A drone's camera pod hangs on two carbon rails. Each rail must be tied to the wing's cross tube and to the equipment tray under it.

Take the datum on the cross tube's axis, straight under the rail.
- Cross tube: 8 mm, running sideways. The piece goes onto it from above and is bonded.
- Rail: 5 mm rod, running fore and aft, axis 7.9 mm above the datum, bonded.
- Tray: 1 mm sheet, upper face 4.1 mm below the datum. Two M3 × 5 screws come up through it, 7.5 mm inboard of the datum and 8 mm ahead and aft. They are undone for service.
- The pod's sleeve closes up to 12 mm ahead of the datum.
- Inboard there is room for 12 mm.

Each rail carries 12.5 N at 5 g, acting 50 mm ahead of the tube. Yearly need: 600.

Three neighbours at three levels, with bores that cross, make a shape that is easy to print and costly to mould. PA12 powder printing suits 600 a year. I build it with the rail's bore upright, so that the bore comes out round.

The clip is 24 mm long, up to the pod's sleeve in front and as far behind. The load makes 12.5 × 50 = 625 N mm in the rail's bore, and over that length the peak pressure, with the load itself added, is 6 × 625 / (5 × 24²) + 12.5 / (5 × 24) = 1.4 MPa. The wall round the rail is 1.2 mm, and 1.1 mm over the cross tube.

An open slot 8.3 mm wide straddles the cross tube from above, so the clip needn't be threaded on from its end. It leaves 0.15 mm a side for glue.

Screws that are undone for service would wear threads in nylon, so two M3 brass inserts, 4 mm long, sit in the flat foot. The body is 8 mm wide there and leaves 2 mm of nylon beside each insert. The holes run on 2 mm deeper, so that a screw can't bottom.

The part in OpenSCAD (millimetres):

```openscad
// Rail clip. Sits astride the cross spar, which lies on y = 0. It holds a rail above the spar, and the front of the tray below it.
// The datum on the spar's axis, under the rail, is at x = 66, y = 0, z = -3.9; x runs outboard, y aft and z up.

$fn = 96;

PLAY = 0.15;
SPAR_Z = -3.9;
CROSS_Y = 158;
CROSS_D = 8;
SPAR_ROOT = 76;
POD_END = 146;
RAIL_X = 66;
RAIL_Z = 4;
RAIL_D = 5;
SLEEVE_WALL = 1.2;
CLIP_X = 58.5;
CLIP_W = 8;
CLIP_SCREWS = 16;
SEAT_Z = -8;
SLEEVE_R = RAIL_D / 2 + PLAY + SLEEVE_WALL;
CLIP_L = 2 * (CROSS_Y - POD_END);
eps = 0.01;

inboard = CLIP_X - CLIP_W / 2;
outboard = CLIP_X + CLIP_W / 2;

module profile() {
    difference() {
        union() {
            polygon([
                [inboard, SEAT_Z],
                [outboard, SEAT_Z],
                [RAIL_X + 3, RAIL_Z - 2],
                [RAIL_X - 2, RAIL_Z + 3],
                [inboard, RAIL_Z - 2]
            ]);
            translate([RAIL_X, RAIL_Z]) circle(SLEEVE_R);
        }
        translate([RAIL_X, RAIL_Z]) circle(RAIL_D / 2 + PLAY);
    }
}

module spar_slot() {
    rotate([90, 0, 90])
        linear_extrude(SPAR_ROOT)
            hull()
                for (z = [SPAR_Z - 10, SPAR_Z])
                    translate([0, z]) circle(d = CROSS_D + 2 * PLAY);
}

module screw_hole() {
    translate([0, 0, -eps]) {
        cylinder(r = 2, h = 4 + eps);  // M3 insert
        cylinder(r = 1.65, h = 6 + eps);
    }
}

difference() {
    rotate([90, 0, 0])
        linear_extrude(CLIP_L, center = true)
            profile();
    spar_slot();
    for (y = [-CLIP_SCREWS / 2, CLIP_SCREWS / 2])
        translate([CLIP_X, y, SEAT_Z]) screw_hole();
}
```
